This part hangs a 2.9 kg servo motor, shaft up, under two ledges in a robot's base, and lets its belt be tensioned over 3 mm.

Origin on the motor's shaft; x points away from the robot's vertical axis, which lies at x −74.7. The ledges have M6 threads at x −29 and −5, y ±49. The motor has an 80 mm square flange, a 70 mm pilot 2.5 high, and four 5.5 mm holes on a 90 mm circle at 45°. The middle of its pulley lies 25.5 mm above the flange, and the belt runs 17.5 mm above the ledges' undersides.

Motor and part go in together from below, through an opening made of a 109 mm radius round the robot's axis and a window reaching x 47, y ±52. The belt pulls up to 280 N. Dry, enclosed; 600 a year.

The belt line settles the thickness: 25.5 − 17.5 = 8 mm between motor and ledge. That also gives the M5 motor screws 8 mm of thread, so no nuts are needed inside the base. S235 plate, laser cut, tapped in a jig and zinc plated, does this with one flat piece.

Four slots for M6 run along the belt and give 3 mm of travel. They lie at y ±49, so the screw heads clear the motor's 80 mm flange and can be loosened with the motor in place. The central hole is 70.3 mm and centres the motor's pilot.

The plate is 86 by 120 mm, with the two corners away from the robot's axis cut back. A full corner at x 43, y 60 would catch the edge of the opening, which is only 52 mm to each side there.

CAD program (OpenSCAD, mm):

```openscad
// J1 motor plate.

$fn = 96;

eps = 0.01;

clear = 6.6;  // M6

// Motor
pilot = 70;
pcd = 90;
screw = 5;

// Slotted plate about the motor's shaft; the slots run at slot_angle, along the belt.
slot_travel = 3;
thickness = 8;
outline = [[-36, -53, 7], [1, -53, 7], [36, -35, 7], [36, 35, 7], [1, 53, 7], [-36, 53, 7]];
slots = [for (x = [-29, -5], y = [-49, 49]) [x, y]];
slot_angle = 0;

module ring(pcd, count, start = 0) {
    for (k = [0 : count - 1])
        rotate(start + 360 * k / count)
            translate([pcd / 2, 0])
                children();
}

// The face inside a line drawn taut round circles [x, y, radius].
module taut(circles) {
    hull()
        for (c = circles)
            translate([c[0], c[1]])
                circle(r = c[2]);
}

module slot(travel, d) {
    hull()
        for (x = [-travel / 2, travel / 2])
            translate([x, 0])
                circle(d = d);
}

difference() {
    linear_extrude(thickness)
        taut(outline);

    translate([0, 0, -eps])
        linear_extrude(thickness + 2 * eps) {
            circle(r = pilot / 2 + 0.15, $fn = 192);

            for (p = slots)
                translate(p)
                    rotate(slot_angle)
                        slot(slot_travel, clear);

            // motor screws
            ring(pcd, 4, 45)
                circle(d = screw);
        }
}
```
